- Top of an outrunner motor's turning bell. It joins the magnet ring to the shaft and drives a propeller.
- All heights are from the motor's mounting face.
- Shaft: a collar 8 mm across carries this part at 25.5 mm. Above it is a ground seat, 6.035 mm in diameter, up to 29.5 mm.
- Steel ring: bore 34.1 mm, outside 37.3 mm, top edge at 27 mm, to be carried concentrically.
- Fourteen magnets, 5 mm wide, are bonded in the ring and end at 24 mm. They need even spacing. Their inner faces lie on a 31.5 mm circle.
- Still windings reach up to 26.3 mm.
- The propeller's flat nylon hub, 18 mm across, rests at 30 mm under an M5 nut.
- Up to 0.6 N m and 38 N, at about 15,400 rpm (0.41 N m and 27 N at 13,000 rpm). Cooling air must pass through.
- 8,000 a year.

Balance depends on the ring and shaft sharing an axis. I turn the cap from 7075 bar and cut the spigot and the shaft bore in one chucking. The openings are milled afterwards, and it is anodised.

The top is 2.5 mm thick and starts at 27 mm, 0.7 mm above the windings. A 12 mm boss reaches down to the collar and gives the shaft's press fit 3.7 mm of length in a 6 mm bore. The ring presses on a 34.15 mm spigot.

Below the spigot, a comb with fourteen 5.1 mm slots spaces the magnets. At 34.06 mm across it also guides the ring on.

Five windows and five vees, which fork the spokes between them, let air through and lighten the rim. The 15 mm propeller seat has thirty radial grooves, 0.25 mm deep. They bite into the nylon, so the torque does not rest on friction alone.

CAD program (CadQuery, mm):

```python
"""Motor cap."""

import math
import cadquery as cq

EDGE_BREAK = 0.3
TUBE_TOP = 24.5
STATOR_H = 15
STATOR_Z = 9
BELL_D = 37.3
RING_BORE = 34.1
RING_TOP = 27
POLES = 14
MAGNET_W = 5
COMB_H, COMB_SLOT, COMB_D = 2.5, MAGNET_W + 0.1, RING_BORE - 0.04  # teeth under the cap space the magnets, and lead the ring on
CAP_SPIGOT_D, CAP_SKIRT_BORE, CAP_CEILING, CAP_TOP, CAP_CHAMFER = RING_BORE + 0.05, 32.2, 27, 29.5, 0.6  # the spigot is 0.02 to 0.05 tight in the ring
CAP_BORE, CAP_BOSS_D, SEAT_D, SEAT_Z, NOTCH_FLOOR = 6, 12, 15, 30, 26.8
SPOKES, WINDOW_IN, WINDOW_OUT, WINDOW_ARC, WINDOW_R = 5, 9, 16, 44, 1.2
NOTCH_TIP, NOTCH_ANGLE = 10.5, 44
SEAT_TEETH, SEAT_TOOTH = 30, 0.25
COLLAR_T = 1
COLLAR_TOP = TUBE_TOP + COLLAR_T
STATOR_TOP = STATOR_Z + STATOR_H
COMB_Z = STATOR_TOP - COMB_H


def around(tool, count, start=0):
    """Copies of a tool, evenly turned about the Z axis."""
    return cq.Workplane("XY").polarArray(0, start, 360, count).eachpoint(lambda loc: tool.val().moved(loc))


def opening(sketch):
    """What an opening takes from the top of the cap."""
    return cq.Workplane("XY", origin=(0, 0, NOTCH_FLOOR)).placeSketch(sketch).extrude(SEAT_Z - NOTCH_FLOOR)


def countersunk(sketch, top):
    """What a 45 degree chamfer takes from the upper edges of the opening in sketch."""
    return cq.Workplane("XY", origin=(0, 0, top - EDGE_BREAK)).placeSketch(sketch).extrude(EDGE_BREAK, taper=-45)


CAP_FOOT = [(COMB_D / 2 - EDGE_BREAK, COMB_Z), (COMB_D / 2, COMB_Z + EDGE_BREAK), (COMB_D / 2, STATOR_TOP), (CAP_SPIGOT_D / 2, STATOR_TOP + EDGE_BREAK),
            (CAP_SPIGOT_D / 2, RING_TOP), (BELL_D / 2, RING_TOP)]
CAP_CROWN = [(BELL_D / 2, CAP_TOP - CAP_CHAMFER), (BELL_D / 2 - CAP_CHAMFER, CAP_TOP), (SEAT_D / 2 + SEAT_Z - CAP_TOP, CAP_TOP), (SEAT_D / 2, SEAT_Z)]
CAP_PROFILE = [*CAP_FOOT, *CAP_CROWN, (CAP_BORE / 2, SEAT_Z), (CAP_BORE / 2, COLLAR_TOP + EDGE_BREAK), (CAP_BORE / 2 + EDGE_BREAK, COLLAR_TOP), (CAP_BOSS_D / 2, COLLAR_TOP),
               (CAP_BOSS_D / 2, CAP_CEILING), (CAP_SKIRT_BORE / 2, CAP_CEILING), (CAP_SKIRT_BORE / 2, COMB_Z)]


def cap_window():
    """One air window, between two forked spokes."""
    half = math.radians(WINDOW_ARC / 2)
    c, s = math.cos(half), math.sin(half)
    return (
        cq.Sketch()
        .segment((WINDOW_IN * c, -WINDOW_IN * s), (WINDOW_OUT * c, -WINDOW_OUT * s))
        .arc((WINDOW_OUT * c, -WINDOW_OUT * s), (WINDOW_OUT, 0), (WINDOW_OUT * c, WINDOW_OUT * s))
        .segment((WINDOW_OUT * c, WINDOW_OUT * s), (WINDOW_IN * c, WINDOW_IN * s))
        .arc((WINDOW_IN * c, WINDOW_IN * s), (WINDOW_IN, 0), (WINDOW_IN * c, -WINDOW_IN * s))
        .assemble()
        .vertices()
        .fillet(WINDOW_R)
        .reset()
    )


def cap_notch():
    """The vee in a spoke's fork, open to the rim."""
    end = BELL_D / 2 + 4
    tip = NOTCH_TIP - WINDOW_R
    spread = (end - tip) * math.tan(math.radians(NOTCH_ANGLE / 2))
    return cq.Sketch().polygon([(tip, 0), (end, -spread), (end, spread), (tip, 0)]).vertices().fillet(WINDOW_R).reset()


def on_window_rim(edge):
    """Whether an edge in the cap's top belongs to a window, not to one of the full circles."""
    return abs(edge.Center().z - CAP_TOP) < 0.001 and edge.Length() < SEAT_D * math.pi


window, notch = cap_window(), cap_notch()
groove = (
    cq.Workplane("YZ", origin=(CAP_BORE / 2 - 0.1, 0, 0))
    .polyline([(0, SEAT_Z - SEAT_TOOTH), (SEAT_TOOTH + 0.01, SEAT_Z + 0.01), (-SEAT_TOOTH - 0.01, SEAT_Z + 0.01)])
    .close()
    .extrude((SEAT_D - CAP_BORE) / 2 + 1)
)
comb = (
    cq.Workplane("XY", origin=(0, 0, COMB_Z))
    .polarArray(COMB_D / 2, 0, 360, POLES)
    .rect(COMB_SLOT, COMB_SLOT)
    .extrude(COMB_H)
)
cap = (
    cq.Workplane("XZ")
    .polyline(CAP_PROFILE)
    .close()
    .revolve(360, (0, 0), (0, 1))
    .cut(around(opening(window), SPOKES, 180 / SPOKES))
    .edges()
    .filter(on_window_rim)
    .chamfer(EDGE_BREAK)
    .cut(around(opening(notch), SPOKES))
    .cut(around(countersunk(notch, CAP_TOP), SPOKES))
    .cut(comb)
    .cut(around(groove, SEAT_TEETH))  # serrations bite the propeller's hub
)

result = cap
```
